Each side of a driverless forklift carries an emergency stop button, which needs a 22.5 mm hole and can clamp a panel only 1 to 6 mm thick, while the body's wall is 10 mm steel. Design the piece that holds the button flush with the wall's outer face, its centre 30 mm below the wall's top edge; a contact block 30 mm wide and 40 mm high must pass behind it. People strike the button hard, and the depot is dusty. 300 are needed a year.

The wall is too thick for the button, so a thin panel is let into it. At 4 mm it sits inside the 1 to 6 mm clamping range and is still stout enough to weld. Milling a pocket in the wall would do the same job, but would put a large plate on the mill for one button.

The panel is 60 mm square. That reaches from the button's centre to the wall's top edge, and leaves 10 mm above and below the contact block and 15 mm at its sides. The lower corners are rounded to 8 mm, so the matching notch in the wall has no sharp corners; the upper ones stay square and carry the top edge straight through.

It is laser-cut from S235 and welded from inside, which keeps the outer face clean and the joint closed to dust.

CAD program (FreeCAD, mm):

```python
"""Stop plate.

The origin is the button's centre on the outer face, y up and z outward; the wall's top edge lies at y = 30.
WALL_TOP is a height above the ground; SIDE_STOP is the button's place along the truck and its height.
"""

import FreeCAD as App
import Part
from FreeCAD import Vector

PANEL_HOLE = 22.5

WALL_TOP = 800
SIDE_STOP = (-250, 770)
STOP_PLATE_HALF, STOP_PLATE_T = WALL_TOP - SIDE_STOP[1], 4  # IEC 60947-5-1 operators clamp 1 to 6 mm

plate = Part.makeBox(2 * STOP_PLATE_HALF, 2 * STOP_PLATE_HALF, STOP_PLATE_T,
                     Vector(-STOP_PLATE_HALF, -STOP_PLATE_HALF, -STOP_PLATE_T))

# the two upright edges at the bottom corners
corners = [e for e in plate.Edges
           if abs(e.CenterOfMass.z + STOP_PLATE_T / 2) < 0.01 and e.CenterOfMass.y < 0]
plate = plate.makeFillet(8, corners)

plate = plate.cut(Part.makeCylinder(PANEL_HOLE / 2, STOP_PLATE_T + 2, Vector(0, 0, -STOP_PLATE_T - 1)))

result = plate
Part.show(result)
```
